- Covers and holds the power and signal board in a drone's nose.
- Datum: board centre, shelf top z = 0.
- Board: 210 × 64 × 1.6 mm, underside at z = 6. Screw holes at x = ±44 and ±100, y = ±27.
- Shelf: M4 threads at (±116, −17). Under the case, the heads of the camera's two M3 screws stand on it at (±12, −11), 5.7 mm across and 1.65 mm high.
- Fourteen sealed plugs and two XT60 power plugs (16.6 × 9.3), which aren't sealed, stand out upward. Openings, x by y:
  - y = 23: x = −88, −74, 75, 89 (12.1 × 9.5); −58 (13.9 × 10.9); −31, −14, 59 (13.6 × 12.9); 5, 27 (16.6 × 9.3).
  - y = −23: x = ±88 (8.1 × 9.5); −74, −57, 74 (13.9 × 10.9); 58 (10.1 × 9.5).
- The board carries 67.5 V and must survive damp, vibration and a fault.
- 300 a year.

Damp and vibration are best kept off this board by potting, so the case is also the potting tray. It is a hood, open below. Turned upside down, it takes the board on eight posts and is then filled to 3 mm over the board. That leaves 3 mm to the shelf, which clears the camera screws' heads.

The posts are 6 mm across, with 2.3 mm holes for tapping screws. They hold the board 6.5 mm under the ceiling. The hood leaves about 0.5 mm round the board and stands 16.3 mm high. Potting reaches the components only through that gap and shuts air in under the upturned board, so it must be a thin one, with the air drawn off under vacuum before it sets.

Sixteen close-fitting openings in the roof let only the plugs through, but a thin potting would still run out beside them, and air would come in there when the vacuum is let off. Before the potting is poured, a bead of neutral-cure silicone sealant must close the gap round each plug, from outside the roof, and set. Potting can't guard the contacts of the two XT60 plugs, where damp could corrode the board's supply. Once mated, each pair must be wrapped in self-fusing silicone tape, from the roof up onto the leads.

PA6-GF30 in a flame-retardant grade suits a board that carries battery voltage. Walls are 2.2 mm with 1° of draft, and everything draws in one direction, so the mould needs no slides. Two ears, 3 mm thick, take the shelf's screws.

CAD program (FreeCAD, mm):

```python
"""Hub case."""

import FreeCAD as App
import Part
from FreeCAD import Vector
from math import radians, tan

DRAFT = 1.5
BOARD_T = 1.6
BOARD_R = 3
HUB_BOARD = (210, 64)
HUB_HOLES = [(x, y) for x in (-100, -44, 44, 100) for y in (-27, 27)]
HUB_LIFT = 6
HUB_WALL, HUB_HEADROOM, HUB_EARS = 2.2, 6.5, [(-116, -17), (116, -17)]
PLUG_ROOM = {"JWPF 2": (8.1, 9.5), "JWPF 3": (10.1, 9.5), "JWPF 4": (12.1, 9.5), "JWPF 6": (13.9, 10.9), "JWPF 8": (13.6, 12.9), "XT60": (16.6, 9.3)}  # sealed JST headers, and power plugs
HUB_PLUGS = {"rear right": (-88, 23, "JWPF 4"), "front right": (-74, 23, "JWPF 4"), "RTK receiver": (-58, 23, "JWPF 6"), "motor bus": (-31, 23, "JWPF 8"), "Flight controller": (-14, 23, "JWPF 8"),
             "supply": (5, 23, "XT60"), "payload": (27, 23, "XT60"), "Radio": (59, 23, "JWPF 8"), "front left": (75, 23, "JWPF 4"), "rear left": (89, 23, "JWPF 4"),
             "right lamp": (-88, -23, "JWPF 2"), "radar": (-74, -23, "JWPF 6"), "status": (-57, -23, "JWPF 6"), "payload bus": (58, -23, "JWPF 3"), "camera": (74, -23, "JWPF 6"), "left lamp": (88, -23, "JWPF 2")}
CLEAR = {4: 4.5}


def oblong(width, length, radius, centre, z):
    """A wire around a rectangle with round corners, at height z."""
    arcs = []
    for i, j, angle in ((-1, -1, 180), (1, -1, 270), (1, 1, 0), (-1, 1, 90)):
        middle = Vector(centre[0] + i * (width / 2 - radius), centre[1] + j * (length / 2 - radius), z)
        arcs.append(Part.makeCircle(radius, middle, Vector(0, 0, 1), angle, angle + 90))
    edges = []
    for arc, following in zip(arcs, arcs[1:] + arcs[:1]):
        edges += [arc, Part.makeLine(arc.Vertexes[-1].Point, following.Vertexes[0].Point)]
    return Part.Wire(edges)


def prism(width, length, radius, start, end, centre=(0, 0), taper=0):
    """A rounded block from start to end; a taper narrows it toward the end."""
    inset = abs(end - start) * tan(radians(taper))
    return Part.makeLoft([
        oblong(width, length, radius, centre, start),
        oblong(width - 2 * inset, length - 2 * inset, radius - inset, centre, end),
    ], True, True)


def rod(d, start, end, x, y, taper):
    return Part.makeCone(d / 2, d / 2 - (end - start) * tan(radians(taper)), end - start, Vector(x, y, start))


def round_top(shape, height, radius):
    return shape.makeFillet(radius, [e for e in shape.Edges if e.CenterOfMass.z > height - 0.01])


HUB_CEILING, EAR_T = HUB_LIFT + BOARD_T + HUB_HEADROOM, 3


def hood(outline, height, wall, spots):
    """A box that is open below, with an ear for a screw at each end."""
    body = round_top(prism(*outline, 0, height, taper=1), height, wall)
    ears = []
    for x, y in spots:
        ear = prism(22, 12, 4, 0, EAR_T, (x - 5 * x / abs(x), y), DRAFT)
        ears.append(ear.cut(rod(CLEAR[4], -1, EAR_T + 1, x, y, 0.5)))
    return body.multiFuse(ears).removeSplitter().cut(hood_room(outline, height, wall))


def hood_room(outline, height, wall):
    width, length, radius = outline
    room = prism(width - 2 * wall, length - 2 * wall, radius - wall, 0, height - wall, taper=1)
    return round_top(room, height - wall, wall / 2)


HUB_CASE = ([size + 2 * HUB_WALL + 1.2 for size in HUB_BOARD] + [BOARD_R + HUB_WALL], HUB_CEILING + HUB_WALL, HUB_WALL)


def make_hub_case():
    """The board hangs on its posts, and only the plugs stand out of its roof. Upside down, it is filled with potting to 3 mm over the board.."""
    case = hood(*HUB_CASE, HUB_EARS)
    posts = [rod(6, HUB_LIFT + BOARD_T, HUB_CEILING, x, y, -1) for x, y in HUB_HOLES]
    case = case.multiFuse(posts).removeSplitter()
    cuts = [rod(2.3, HUB_LIFT, HUB_CEILING, x, y, 0.5) for x, y in HUB_HOLES]
    for x, y, kind in HUB_PLUGS.values():
        cuts.append(prism(*PLUG_ROOM[kind], 0.5, HUB_CEILING + HUB_WALL, HUB_CEILING, (x, y), -1))
    return case.cut(cuts).removeSplitter()


result = make_hub_case()
Part.show(result)
```
